- One of four plates between a vibrating bowl drive and its platform. Each carries about 41 N through a rubber foot, 20 mm in diameter, with an M6 stud.
- The drive must be adjustable in height from 0 to 3 mm, sideways by at least 1 mm each way, and then locked.
- The platform has an M4 thread 37 mm from the foot's axis, and a 16 mm hole under the foot for its stud and nut. A 1 mm steel shim protects the platform's face.
- The M4 screw has a 12 mm heavy washer and may pull with 1 kN.
- Room: 55 mm from the foot's axis toward the screw.
- 400 a year.

Height, shift and lock can all sit on one flat tab, laser cut from 6 mm S235, tapped and zinc plated. No bend is needed.

The foot stands on a round 25 mm pad, and an 18 mm wide arm runs out to 52 mm. Two M5 levelling screws at 27 and 47 mm press on the shim, and the M4 screw pulls down midway between them. With 8 mm screws, 5 mm of thread still holds at the full 3 mm of lift.

The middle hole is 6.2 mm, so the M4 screw leaves 1.1 mm each way. The 10 mm spacing leaves 1.5 mm between the washer and the levelling screws, more than the shift uses.

At 1 kN the arm bends over a 20 mm span: 5,000 N mm on 11.8 x 6 mm of steel beside the hole is 71 MPa, well under S235's yield.

The part in CadQuery (millimetres):

```python
"""Foot plate."""

import cadquery as cq

CLEARANCE = {3: 3.4, 4: 4.5, 5: 5.5, 6: 6.6, 8: 9}
SET_HOLE = 6.2
FOOT_PAD = 25
FOOT_PLATE_L = 52
FOOT_PLATE_W = 18
FOOT_PLATE_T = 6
FOOT_SCREW_AT = 37
FOOT_JACKS = (27, 47)
thickness = FOOT_PLATE_T
hole = CLEARANCE[6]
jacks = FOOT_JACKS

plate = (
    cq.Workplane("XY")
    .center(FOOT_PLATE_L / 2, 0)
    .rect(FOOT_PLATE_L, FOOT_PLATE_W)
    .extrude(thickness)
    .edges("|Z and >X")
    .fillet(4)
)
pad = cq.Workplane("XY").circle(FOOT_PAD / 2).extrude(thickness)
holes = (
    cq.Workplane("XY")
    .circle(hole / 2)
    .pushPoints([(FOOT_SCREW_AT, 0)])
    .circle(SET_HOLE / 2)
    .extrude(thickness)
)
jack_holes = (
    cq.Workplane("XY")
    .pushPoints([(x, 0) for x in jacks])
    .circle(5 / 2)  # M5
    .extrude(thickness)
)

result = plate.union(pad).cut(holes).cut(jack_holes)
```
